A robot joint has a hollow motor shaft that spins at up to 3,030 rpm. Wires pass through it, in a plastic sleeve of 17.6 mm. Your part stands between sleeve and shaft, turns slowly with the joint's output, and carries the ring that measures the joint's angle.

From the part's front end:
- 0 to 13.5 mm: held in a 20 mm bore of the aluminium output flange. This is its only support.
- up to 108 mm: inside the shaft, bore 22 mm.
- 100.2 to 108.2 mm: a plain bush in that shaft, bore 20.08 mm. It should touch the part only if a knock bends it.
- 109.2 to 113.2 mm: the measuring ring, bore 20 mm, 15 g, pushed on from behind against the part's end.

The part goes in from the front, through the bush. Fits elsewhere can put it 0.07 mm off centre. 150 a year.

Between a 17.6 mm sleeve and a 20.08 mm bush there is room for little more than a 1 mm wall. Stainless 304 tube, 20 mm outside and 18 inside, is stiff enough at that thickness and doesn't rust where no one can reach it. Its seats come out larger than 20 mm, so it starts as 22 x 2 tube, which has the same bore. That is sawn to 113.2 mm, then turned and ground outside.

Both seats are ground to 20.02 mm. That is a light press in the flange, which holds the tube square while adhesive secures it, and a press for the measuring ring. It still passes the 20.08 mm bush on the way in.

At that size the tube would run only 0.03 mm from the bush, and an error of 0.07 would make it rub. So it is relieved to 19.7 mm from 98.2 to 108.4 mm. The gap there is 0.19 mm, and short tapers lead into it.

The part in OpenSCAD (millimetres):

```openscad
// Large cable tube.

$fn = 96;

SPIGOT = 13;
GAP = 1;
front = -68;
tube = 20;
RATCHET_Z = 27;
RATCHET = 3;
CLUTCH_SPRING = 2.5;
SHIM = 1;
CIRCLIP = 1.2;
RING_H = 4;
BUSH_L = 8;
CIRCLIP_Z = RATCHET_Z + RATCHET + CLUTCH_SPRING + SHIM;
SHAFT_END = CIRCLIP_Z + CIRCLIP + RING_H;
RING_Z = SHAFT_END + 1;
TIGHT = 0.02;  // what the seats measure over the tube's 20 mm, for a press fit
TUBE_SEAT = 11;
TUBE_RELIEF = 0.3;
LINER_COLLAR = 1.5;

tube_seat = front - GAP - SPIGOT + TUBE_SEAT;
tube_length = RING_Z + RING_H - tube_seat - LINER_COLLAR;

// The cable tube's outside: a seat at each end, and a relief where it passes the bush.
seat = (tube + TIGHT) / 2;
relief = (tube - TUBE_RELIEF) / 2;
end = tube_length - RING_H;
tube_skin = [
    [seat, 0],
    [seat, end - BUSH_L - 4],
    [relief, end - BUSH_L - 3],
    [relief, end - 0.8],
    [seat, end],
    [seat, tube_length]
];

bore = tube / 2 - 1;

rotate_extrude()
    polygon(concat(tube_skin, [[bore, tube_length], [bore, 0]]));
```
